- Takes a clamp screw's thrust and presses it onto a cable. No current.
- Datum: centre of the screw's end face; Y along the cable, Z up.
- Screw tip: 8 diameter, with a flat end 6.4 across. It turns against the block with up to 27 kN and 9 N·m of friction. The block must not turn.
- Backing out the screw must lift the block. The tip has a groove at Z 1.6 for a snap ring of 0.8 wire, which has to spread over the tip during assembly.
- Plates: inner faces X ±12, outer faces X ±15, edges Y ±12.5.
- Cable below: 5.6 to 16 across, lying in a prism with an upward 90° V, apex at Z -11 when closed, root radius 6.5, rim at Z -0.4.
- At full lift, a yoke's underside is at Z 3.5.
- Dry enclosure; 30,000 a year.

The screw's end presses with 27,000 / 32 = 840 MPa, far beyond brass or mild steel. The block is forged in 42CrMo4 and hardened to about 38 HRC, then tinned and baked.

The tip stands in a milled pocket, 8.3 mm across and 2.9 mm deep. Its floor is 3.1 mm thick above the cable seat. Punching through it would mean 27,000 / (π x 6.4 x 3.1) = 430 MPa in shear, which this steel carries. An undercut 9.7 mm across lets the snap ring open to 9.6 mm as it passes over the tip.

The block's sides have 0.6 mm of play between the plates. They meet the plates before the ears do, and so take the friction torque. The ears, 28 mm wide, hold the block along the cable.

Below, a wedge with 45° flanks enters the V. Its ribbed seat comes within 5.2 mm of the V's root, so the thinnest cable is gripped. A 16 mm ring on the back stops against the yoke.

The model, in CadQuery:

```python
"""Top block. The origin lies 12.1 below the centre of the screw's end face; the axes are the brief's."""

import math

import cadquery as cq

SHEET = 3
FRAME_W = 30
FRAME_D = 25
GAP = FRAME_W - 2 * SHEET
BLOCK_L, EAR_W = 29.5, 28
PLAY, EAR_PLAY = 0.6, 0.9  # the sides meet the plates before the ears do, and take the tip's torque
BLOCK_W, EAR_T = GAP - PLAY, (BLOCK_L - FRAME_D - EAR_PLAY) / 2
STEEL_DRAFT = 3.5
BOSS_DRAFT = 5
ROOT_R = 1
EAR_R = 0.6
EDGE_R = 0.4
V_APEX = 1.1
WEDGE_FOOT, WEDGE_KNEE, WEDGE_TIP, WEDGE_TIP_R, SEAT_R = 10.5, 7, 4.6, 1.2, 3.2
SEAT_APEX = V_APEX + 2 * WEDGE_TIP
RIBS = 7
RIB_PITCH = 4
RIB_R = 1
RIB_H = 0.45
SEAT_RIB_REACH = 3.8
TOP_FLANGE, TOP_PARTING, TOP_BACK = 11.9, 13.2, 14.5
RING_D, RING_BORE, RING_H, RING_SLOPE, RING_FLOOR = 16, 11.5, 1.1, 20, TOP_BACK + 0.5
POCKET_D, POCKET_DEPTH, POCKET_CHAMFER = 8.3, 2.9, 0.3  # its floor takes the screw's thrust
UNDERCUT_D, UNDERCUT_AT, UNDERCUT_W = 9.7, 1.1, 1  # room for the snap ring to spread


def sharp_edges(part):
    """The edges at which two faces meet at more than 25 degrees."""
    body = part.val()
    sharp = []
    for edge in part.edges().vals():
        middle = edge.positionAt(0.5)
        normals = [face.normalAt(middle) for face in edge.ancestors(body, "Face").Faces()]
        if math.degrees(normals[0].getAngle(normals[-1])) > 25:
            sharp.append(edge)
    return sharp


def corners_at(part, x):
    return part.edges("|Y").filter(lambda e: abs(abs(e.Center().x) - x) < 0.01)


def eared_block(parting, ear_reach, draft):
    """The block's outline with its ears, drafted both ways from the parting."""
    return (
        cq.Workplane("XY", origin=(0, 0, parting))
        .rect(BLOCK_W, BLOCK_L)
        .extrude(TOP_FLANGE, taper=draft)
        .union(
            cq.Workplane("XY", origin=(0, 0, parting))
            .rarray(1, BLOCK_L - EAR_T, 1, 2)
            .rect(EAR_W, EAR_T)
            .extrude(ear_reach, taper=draft)
        )
        .edges()
        .filter(lambda e: abs(e.Center().z - parting - ear_reach / 2) < 0.05)
        .fillet(EAR_R)
        .mirror("XY", (0, 0, parting), union=True)
    )


def ribs(apex, root_r, reach, way):
    """Beads across a right-angled groove that opens upward (way 1) or downward (-1)."""
    sunk = RIB_R - RIB_H
    z = apex - way * sunk * math.sqrt(2)
    bend = (root_r + sunk) / math.sqrt(2)
    path = (
        cq.Workplane("XZ")
        .moveTo(-reach, z + way * reach)
        .lineTo(-bend, z + way * bend)
        .threePointArc((0, z + way * (root_r + sunk) * (math.sqrt(2) - 1)), (bend, z + way * bend))
        .lineTo(reach, z + way * reach)
    )
    start = cq.Plane(origin=(-reach, 0, z + way * reach), xDir=(-1, 0, -way), normal=(1, 0, -way))
    rib = cq.Workplane(start).circle(RIB_R).sweep(path).val()
    return cq.Workplane("XY").rarray(1, RIB_PITCH, 1, RIBS).eachpoint(lambda loc: rib.moved(loc))


def wedge_block(flange, parting, back, draft):
    """A flange with a wedge under it, which nests in the prism's V and has a ribbed cable seat."""
    half = [(WEDGE_TIP, V_APEX + WEDGE_TIP), (WEDGE_KNEE, V_APEX + WEDGE_KNEE), (WEDGE_FOOT, flange), (EAR_W, flange), (EAR_W, back)]
    block = (
        cq.Workplane("XZ")
        .polyline([(0, SEAT_APEX), *half, *[(-x, z) for x, z in reversed(half)]])
        .close()
        .extrude(BLOCK_L, both=True)
    )
    for x, radius in ((0, SEAT_R), (WEDGE_TIP, WEDGE_TIP_R), (WEDGE_FOOT, ROOT_R)):
        block = corners_at(block, x).fillet(radius)
    block = block.intersect(eared_block(parting, back - flange, draft))
    block = block.newObject(sharp_edges(block)).fillet(EDGE_R)
    return block.union(ribs(SEAT_APEX, SEAT_R, SEAT_RIB_REACH, -1))


def top_forging():
    ring_top = TOP_BACK + RING_H
    ring = (
        cq.Workplane("XZ")
        .polyline([
            (0, TOP_BACK),
            (RING_D / 2, TOP_BACK),
            (RING_D / 2 - RING_H * math.tan(math.radians(RING_SLOPE)), ring_top),
            (RING_BORE / 2 + (ring_top - RING_FLOOR) * math.tan(math.radians(BOSS_DRAFT)), ring_top),
            (RING_BORE / 2, RING_FLOOR),
            (0, RING_FLOOR),
        ])
        .close()
        .revolve(360, (0, 0, 0), (0, 1, 0))
    )
    return (
        wedge_block(TOP_FLANGE, TOP_PARTING, TOP_BACK, STEEL_DRAFT)
        .union(ring)
        .edges(">Z")
        .fillet(EDGE_R)
    )


pocket_floor = RING_FLOOR - POCKET_DEPTH
undercut = pocket_floor + UNDERCUT_AT
pocket = (
    cq.Workplane("XZ")
    .polyline([
        (0, pocket_floor),
        (POCKET_D / 2, pocket_floor),
        (POCKET_D / 2, undercut),
        (UNDERCUT_D / 2, undercut),
        (UNDERCUT_D / 2, undercut + UNDERCUT_W),
        (POCKET_D / 2, undercut + UNDERCUT_W),
        (POCKET_D / 2, RING_FLOOR - POCKET_CHAMFER),
        (POCKET_D / 2 + POCKET_CHAMFER, RING_FLOOR),
        (0, RING_FLOOR),
    ])
    .close()
    .revolve(360, (0, 0, 0), (0, 1, 0))
)

result = top_forging().cut(pocket)
```
